The front bearing of a servo motor sits in an aluminium end shield, which would let go of a steel bearing when hot. This part goes between them. Datum: the shield's shoulder, against which the bearing's outer ring rests.

- Bearing: 80 mm outside, 18 mm wide, starting at the datum; its seat must be 80 H6 and true to the shield's locating rim
- Shield hub: A356, 106 mm outside, end face at 20 mm; may be bored up to 94 mm
- A clamping ring of 79.9 mm diameter enters from the end face and presses on the bearing
- Radial load: 2.4 kN
- Temperature: up to 110 °C, without loosening
- 400 a year

Steel expands with the bearing, so the seat nearly keeps its size: a plain ring of C45, turned from tube and ground outside. With a wall of about 5 mm it leaves 8 mm of aluminium around it.

The press fit has to outlast the heat. The outside is 90.15 js6 in a 90 H7 seat, at least 0.104 mm tight. Pressing in flattens the roughness of both faces; with Rz 4 µm on the ground ring and 6 µm in the bored seat, this costs about 0.8 × (4 + 6) = 8 µm and leaves 0.096 mm. Aluminium outgrows steel by about 10·10⁻⁶ per kelvin, so this grip lasts for 0.096 / (90 × 10·10⁻⁶) = 107 K, to about 127 °C. An outside of 90.13 js6 would keep only 0.076 mm at its loosest, let go at about 104 °C and miss the 110 °C by 6 K.

Pressing in squeezes the bore, so its final size, 80.01 mm at mid-tolerance, is ground afterwards, in the shield and true to the rim. Heat eases the squeeze again: at 110 °C the bore has opened by about 0.025 mm more than the bearing has grown, against 0.07 mm for a seat in bare aluminium. The clamping ring keeps the bearing's outer ring from creeping in this play. The ring is 20 mm long, flush with the hub, and guides the clamping ring over its last 2 mm. Chamfers of 0.6 mm lead it into the seat.

The model, in CadQuery:

```python
"""Front insert."""

import cadquery as cq

FRONT_BEARING = (40, 80, 18)
FRONT_INSERT_D, FRONT_INSERT_L = 90, 20
FRONT_INSERT_PRESS = 0.15
INSERT_CHAMFER = 0.6
FIXED_PLAY = 0.01


def ring(bore, d, length, lead_in):
    a, b, c = bore / 2, d / 2, lead_in
    return (
        cq.Workplane("XZ")
        .polyline([(a + c, 0), (b - c, 0), (b, c), (b, length - c), (b - c, length), (a + c, length), (a, length - c), (a, c)])
        .close()
        .revolve(360, (0, 0), (0, 1))
    )


FRONT_INSERT_BORE = FRONT_BEARING[1] + FIXED_PLAY


def make_front_insert():
    return ring(FRONT_INSERT_BORE, FRONT_INSERT_D + FRONT_INSERT_PRESS, FRONT_INSERT_L, INSERT_CHAMFER)


result = make_front_insert()
```
